At each corner of a radio-controlled mower a plastic cover ends in a round tip, radius 92 mm about the leg's upright pivot, with its lower edge 438 mm above ground. We need a guard that meets posts before that tip does and takes 900 N pushed in along the diagonal. It is carried by two aluminium box tubes of the welded frame, which meet at right angles; their outer faces lie 70 mm inboard of the pivot axis and span heights 409 to 449. A third tube, 60 wide, runs inward from the pivot along the diagonal at the same height. The leg turns endlessly below, up to 406. It works outdoors in wet grass; 600 a year.

The guard has to stand outside radius 92 and fit between heights 406 and 438. A 25 mm tube centred at 424 fills 411.5 to 436.5. Bent to radius 85 round the pivot, it reaches 97.5, so it touches first.

One length of 25 x 2 tube does the job with three bends: a half circle, then 45 degrees on each side at radius 65. Those two bring the ends square on to the frame tubes, so plain saw cuts fit, and the ends just clear the diagonal tube. Aluminium welds to the frame. I choose the T4 temper because it bends more readily than T6.

Half the push on a lever of 85 mm is 450 x 85 = 38 N·m. On 770 mm³ that is about 50 MPa. Welding closes both ends, so a 5 mm hole in the underside lets the hot air out. Powder coat follows.

The part in FreeCAD (millimetres):

```python
"""Hoop."""

import math
import FreeCAD as App
import Part
from FreeCAD import Vector

HALF = 350  # the pivots stand on a square of 700
HOOP_D = 25
HOOP_WALL = 2
HOOP_R = 85
HOOP_BEND_R = 65
VENT_D = 5
SIDE_AT = 265
SIDE_W = 30


def sin(degrees):
    return math.sin(math.radians(degrees))


def cos(degrees):
    return math.cos(math.radians(degrees))


def polar(r, degrees):
    return r * cos(degrees), r * sin(degrees)


HOOP_TAIL = 38  # the straight that meets the side tube
HOOP_LEG = (HALF - SIDE_AT - SIDE_W / 2 + HOOP_R * sin(45) - HOOP_BEND_R * sin(45) - HOOP_TAIL) * math.sqrt(2)


def make_hoop():
    """Round the pivot at its origin; +x points out of the corner, and z = 0 is the tube's axis, 424 above ground."""
    tail = Vector(-HOOP_LEG - HOOP_BEND_R * sin(45), HOOP_R - HOOP_BEND_R * (1 - cos(45)), 0)
    end = tail + Vector(*polar(HOOP_TAIL, 225), 0)
    bend = Vector(-HOOP_LEG, HOOP_R - HOOP_BEND_R, 0) + Vector(*polar(HOOP_BEND_R, 112.5), 0)
    leg = Vector(-HOOP_LEG, HOOP_R, 0)
    top = Vector(0, HOOP_R, 0)
    end2, tail2, bend2, leg2, top2 = [Vector(p.x, -p.y, 0) for p in (end, tail, bend, leg, top)]

    path = Part.Wire([
        Part.LineSegment(end, tail).toShape(),
        Part.Arc(tail, bend, leg).toShape(),
        Part.LineSegment(leg, top).toShape(),
        Part.Arc(top, Vector(HOOP_R, 0, 0), top2).toShape(),
        Part.LineSegment(top2, leg2).toShape(),
        Part.Arc(leg2, bend2, tail2).toShape(),
        Part.LineSegment(tail2, end2).toShape(),
    ])

    def rod(r):
        profile = Part.Wire([Part.Circle(end, Vector(1, 1, 0), r).toShape()])
        return path.makePipeShell([profile], True, False)

    hoop = rod(HOOP_D / 2).cut(rod(HOOP_D / 2 - HOOP_WALL))
    vent = Part.makeCylinder(VENT_D / 2, HOOP_D, Vector(-HOOP_LEG / 2, HOOP_R, -HOOP_D))
    return hoop.cut(vent)


result = make_hoop()
Part.show(result)
```
